Design the stay that holds a steel ring round a ride-on's rear wheel. The ring keeps the animal's foam foot off the tyre. Each wheel has one stay in front and one behind.

- Datum: the upright axis of the wheel's post, and the floor. The post is 30 mm square, in mild steel.
- The ring is 8 mm steel tube, 78 mm from the axis to its centre line; its top is 34 mm above the floor.
- The tyre reaches 60 mm fore and aft, and 120 mm up. A fork plate under the post reaches 20 mm fore and aft, and 132 mm up.
- A kick puts 100 N on the ring, level, 30 mm above the floor.
- 1,200 a year.

The stay leaves the post's flat face at 150 mm, above the fork plate, runs out level to 78 mm, and drops straight onto the ring. One right-angled bend does it, with a radius of 28 mm, twice the tube's diameter.

I use mild steel tube of 14 × 1 mm, which welds to post and ring. Its inner side passes the tyre with 11 mm to spare, and its underside clears the fork plate by the same.

If one stay took the whole kick, its root would see 100 N × 120 mm = 12 N m. Over 124 mm³ that is 97 MPa, so the ring springs back and isn't left bent against the tyre. Both ends are cut square.

The part in CadQuery (millimetres):

```python
"""Hind stay. x runs out from the post's axis, and y up from the floor."""

import cadquery as cq

BEAM = 30
STAY_TUBE = (14, 1, 28)
RING_TUBE = (8, 1, 78)
RING_Z = 30
HIND_STAY_Z = 150
RING_R, RING_TOP = RING_TUBE[2], RING_Z + RING_TUBE[0] / 2

d, wall, radius = STAY_TUBE

line = (
    cq.Workplane("XY")
    .moveTo(BEAM / 2, HIND_STAY_Z)
    .lineTo(RING_R - radius, HIND_STAY_Z)
    .tangentArcPoint((RING_R, HIND_STAY_Z - radius), relative=False)
    .lineTo(RING_R, RING_TOP)
)

result = (
    cq.Workplane("YZ", origin=(BEAM / 2, HIND_STAY_Z, 0))
    .circle(d / 2)
    .circle(d / 2 - wall)
    .sweep(line)
)
```
